- Carries a suction gripper under the swivel of a glass manipulator.
- Datum: the swivel's mounting face on its upright axis; "ahead" is toward the pane.
- Top: a shaft with a 42 mm shoulder 148 mm below the datum and a 35.7 mm spigot, 12 mm long, under it.
- A 12 mm stay plate is welded to the back, 165 to 238 mm down. It carries a control box that fills the space 120 to 235 mm behind the axis, down to 366 mm.
- Foot: a plate 185 x 84 mm is welded underneath, sloping 42 degrees down toward the pane. The middle of its upper face is 62 mm behind the axis and 1,001 mm down.
- Hoses are wrapped along the neck.
- Load: 370 N, up to 150 mm ahead of the axis.
- 150 a year.

The top is on the axis, but the foot plate has to be approached from behind and above. One tube with three bends in a single plane does this: down, 265 mm back, down again, then forward along the 42 degree slope.

I choose 42.4 x 3.2 mm tube in S355. Its 36 mm bore slips over the spigot and its outside meets the 42 mm shoulder, so the weld needs no adapter. The rear leg is bent most: 370 N x 415 mm over 3,590 mm³ is 43 MPa.

The backward run lies 412 mm down. Its top then passes 25 mm under the control box, which leaves room for the wrapped hoses. The first bend starts 327 mm down, well below the stay's weld.

All bends share an 85 mm radius, twice the tube's diameter, so one mandrel tool serves. Between the two square bends 95 mm stays straight for the clamp.

CAD program (build123d, mm):

```python
"""Gooseneck."""

from math import cos, radians, sin
from build123d import *

FAR = (0, 1, 0)


def polar(radius, angle):
    return radius * cos(radians(angle)), radius * sin(radians(angle))


SHAFT_END = -148
NECK_D, NECK_WALL, NECK_BEND_R, NECK_BACK, NECK_SHELF, NECK_KNEE, NECK_SLOPE = 42.4, 3.2, 85, 265, -412, -790, 42
NECK_RUN = 360


def annulus(outside, inside, plane=Plane.XY):
    with BuildSketch(plane, mode=Mode.PRIVATE) as section:
        Circle(outside / 2)
        Circle(inside / 2, mode=Mode.SUBTRACT)
    return section.sketch


def bent_tube(line, radius, d, wall):
    with BuildLine(Plane.XZ, mode=Mode.PRIVATE) as path:
        FilletPolyline(*line, radius=radius)
    (x0, z0), (x1, z1) = line[:2]
    sweep(annulus(d, d - 2 * wall, Plane((x0, 0, z0), x_dir=FAR, z_dir=(x1 - x0, 0, z1 - z0))), path.wire())
    return path.wire()


def neck_point(run, below=0):
    """A point along the gooseneck's last leg, or under it."""
    (x, z), (dx, dz) = polar(run, -NECK_SLOPE), polar(below, -NECK_SLOPE - 90)
    return x + dx - NECK_BACK, z + dz + NECK_KNEE


def neck_line(top, run):
    return [(0, top), (0, NECK_SHELF), (-NECK_BACK, NECK_SHELF), (-NECK_BACK, NECK_KNEE), neck_point(run)]


with BuildPart() as piece:
    bent_tube(neck_line(SHAFT_END, NECK_RUN), NECK_BEND_R, NECK_D, NECK_WALL)

result = piece.part
```
